- Supports the rear of a lamp hoop that hangs under a quadcopter's carrier ring.
- Datum: middle of the ring's underside at the tail, X outward, Z up.
- Ring: 8 mm wide, 2.4 thick, two 2.4 mm holes at y = ±5, screwed from above.
- Hoop: top edge at z = -6.0, 7.5 mm high, 1.6 thick, outer face at x = -11 in the middle, from where it curves inward to both sides at a radius of 200 mm. A lug as high as the hoop and 16 mm long stands out from this face to x = -5. Its two screw holes are at x = -8, y = ±5, and are reached from above, inside the ring.
- The lamp strip on the hoop's outside leaves a 22 mm gap here.
- Load: about 2 N, a fifth of the hoop and strip at fifty times their weight. Pupils' hands may also push the hoop inward.
- 40 a year.

The load is small; what shapes the part is reaching four screws, all from above. I make it in PA12 powder with the holes upright, 20 mm wide to stay inside the strip's gap.

The block fills the 6 mm between ring and hoop. Two screws come down through the ring into 1.7 mm pilots and form their own thread. Just inside the ring the top is cut down by 1.4 mm between two 1.6 mm ribs. This shelf seats the heads of the hoop's screws and still leaves 4.6 mm of nylon under them.

A leg 2.4 mm thick goes down behind the hoop, 0.4 mm from its inner face in the middle and 0.15 mm at the leg's sides, where the hoop curves inward, and ends 2.5 mm below it. If the hoop is pushed in, it meets this leg before the screws bend far. A lead-in at the leg's tip guides the hoop as it comes up from below.

The model, in FreeCAD:

```python
"""Tail bracket."""

import FreeCAD as App
import Part
from FreeCAD import Vector

TAPPING_CLEAR = 2.4
TAPPING_PILOT = 1.7
PRINT_PLAY = 0.2
LEAD_IN = 0.5
RING_D, RING_BAND, RING_T, RING_Z = 244, 8, 2.4, 104.6
RING_MID = (RING_D - RING_BAND) / 2
RING_TOP = RING_Z + RING_T
FITTING_PITCH = 10  # between the two screws of each fitting on the ring
HOOP_FLAT_X = 107
HOOP_T = 1.6
HOOP_H = 7.5
HOOP_LUG_H = 6
HOOP_Z = RING_Z - HOOP_LUG_H - HOOP_H
BRACKET_W, BRACKET_WALL, BRACKET_LAP, BRACKET_SHELF, BRACKET_RIB = 20, 2.8, 2.5, 1.4, 1.6
TAIL_SCREW_X = 110


def make_tail_bracket():
    """Hangs under the ring and holds the hoop between the strip's two ends, by two screws in a shelf between its ribs.
    The origin is the middle of the ring's top face, so that Z reads 2.4 mm less here than from the brief's datum."""
    hoop_x, seat, foot = HOOP_FLAT_X - RING_MID, HOOP_Z + HOOP_H - RING_TOP, HOOP_Z - RING_TOP - BRACKET_LAP
    inner, lip = hoop_x - HOOP_T - BRACKET_WALL, hoop_x - HOOP_T - 2 * PRINT_PLAY
    points = [(RING_BAND / 2, -RING_T), (hoop_x + 1, -RING_T), (inner, seat + 1), (inner, foot), (lip - LEAD_IN, foot), (lip, foot + LEAD_IN), (lip, seat),
              (RING_BAND / 2, seat)]
    profile = Part.makePolygon([Vector(x, -BRACKET_W / 2, z) for x, z in points + points[:1]])
    bracket = Part.Face(profile).extrude(Vector(0, BRACKET_W, 0))
    corners = [e for e in bracket.Edges if e.BoundBox.YLength > BRACKET_W / 2
               and (e.CenterOfMass.x > 0 or e.CenterOfMass.z > seat + 0.5 or e.CenterOfMass.x < inner + 0.1)]
    bracket = bracket.makeFillet(1.2, corners)

    length, width = 2 * RING_BAND, BRACKET_W - 2 * BRACKET_RIB
    pocket = Part.makeBox(length, width, RING_T,
                          Vector(-RING_BAND / 2 - LEAD_IN - length, -width / 2, -RING_T - BRACKET_SHELF))
    bracket = bracket.cut(pocket)

    down = Vector(0, 0, -1)
    for side in (1, -1):
        y = side * FITTING_PITCH / 2
        bracket = bracket.cut(Part.makeCylinder(TAPPING_CLEAR / 2, -foot, Vector(TAIL_SCREW_X - RING_MID, y, 0), down))
        bracket = bracket.cut(Part.makeCylinder(TAPPING_PILOT / 2, -foot, Vector(0, y, 0), down))
        # 90 degree countersink
        bracket = bracket.cut(Part.makeCone(TAPPING_CLEAR / 2, 0, TAPPING_CLEAR / 2, Vector(0, y, -RING_T), down))
    return bracket


result = make_tail_bracket()
Part.show(result)
```
